Each control surface of our foam glider needs a lever for its pushrod. One design should serve all four surfaces, which makes 120,000 a year.

Zero is the centre of the seat on the foam, with z outward and y aft. The hinge line lies 11 mm ahead. The rod should pull close to above the hinge, at y -9, and its distance must be adjustable: 7, 10 or 13 mm from the seat. The clevis has a 1.6 mm pin and a gap of 2.2 mm between its legs.

The seat is a recess of 9.3 x 8.3 mm. Behind it are 3.1 mm of foam and a nylon backplate, 1 mm thick. A slot of 3 x 5.6 mm, long side along y, passes through both, and the part must be locked behind the plate for good.

In flight the rod pulls with about 1.2 N. If a surface jams, the servo can reach 13 N.

Screws this small would cost more than the part, so a tongue goes through foam and backplate, and a hot punch heads it. The head is 0.6 mm high and overlaps the plate by 0.4 mm all round. Once staked, horn and plate clamp the foam between them.

The tongue, 2.8 x 5.4 mm, is also the weakest section. A jammed surface loads it with 13 N x 13 mm / 13.6 mm³ = 12 MPa, easy for glass-filled nylon. In flight the base of 9 x 8 mm presses on the foam with only 1.2 x 13 / 96 = 0.16 MPa. In a jam it is 13 x 13 / 96 = 1.8 MPa. Even if the backplate takes half, that is several times the 0.2 MPa or so that bead foam bears, so the foam is crushed while the horn holds. After a jam the seat must be checked, and a surface whose horn has worked loose must be replaced.

The blade leans forward from the base to bring the holes to y -9. It is 1.8 mm thick at the holes, which leaves 0.2 mm a side in the clevis, and thickens to 2.8 mm at the root. The three holes are 1.65 mm, just free on the pin, with at least 2.1 mm from their centres to the edge.

The mould parts in the blade's middle plane.

The part in CadQuery (millimetres):

```python
"""Horn, drawn as heat-staked over the backplate. It is moulded as horn_blank(0.97), whose stub the punch spreads into the head."""

import cadquery as cq

HORN_BASE = (9, 8, 1)
HORN_T = 1.8
HORN_LEAD = 9
HORN_HOLES = (7, 10, 13)
HORN_GRIP = 3.1
TONGUE, STAKE = (2.8, 5.4), (0.5, 0.6)  # the head reaches so far beyond the tongue on every side, and is so high
PIN_D = 1.6
LINK_PLAY = 0.05  # of the wire in its arm and of the pin in its horn: together 0.6 degrees at the surface


def horn_blank(stub):
    """Its base lies on z = 0; the tongue passes through foam and backplate, and stands out by the stub."""
    rim = 2.3  # round the holes
    (thick, wide), top = TONGUE, HORN_HOLES[2]
    side = [
        (HORN_BASE[1] / 2 - 0.3, 0.5),
        (rim - HORN_LEAD, top + rim),
        (-HORN_LEAD - rim, top + rim),
        (-HORN_LEAD - rim, HORN_HOLES[0] - 1),
        (0.3 - HORN_BASE[1] / 2, 0.5),
    ]
    blade = (
        cq.Workplane("YZ")
        .polyline(side)
        .close()
        .extrude(thick / 2, both=True)
        .edges("|X")
        .filter(lambda e: e.Center().z > HORN_HOLES[0] - 2)
        .fillet(2)
    )
    holes = (
        cq.Workplane("YZ")
        .pushPoints([(-HORN_LEAD, z) for z in HORN_HOLES])
        .circle((PIN_D + LINK_PLAY) / 2)
        .extrude(thick, both=True)
    )
    # the blade thickens toward its root
    half = [(thick / 2, 0), (HORN_T / 2, HORN_HOLES[0] - rim), (HORN_T / 2, 20)]
    section = (
        cq.Workplane("XZ")
        .polyline(half + [(-x, z) for x, z in half[::-1]])
        .close()
        .extrude(20, both=True)
    )
    base = (
        cq.Workplane("YZ")
        .center(0, HORN_BASE[2] / 2)
        .rect(*HORN_BASE[1:])
        .extrude(HORN_BASE[0] / 2, both=True, taper=0.6)
    )
    length = HORN_GRIP + HORN_BASE[2] + stub
    tongue = cq.Workplane("XY", origin=(0, 0, -length)).box(
        thick, wide, 0.5 + length, centered=(True, True, False)
    )
    return blade.cut(holes).intersect(section).union(base).union(tongue)


head = cq.Workplane("XY", origin=(0, 0, -HORN_GRIP - HORN_BASE[2] - STAKE[1])).box(
    TONGUE[0] + 2 * STAKE[0], TONGUE[1] + 2 * STAKE[0], STAKE[1], centered=(True, True, False)
)

result = horn_blank(0).union(head)
```
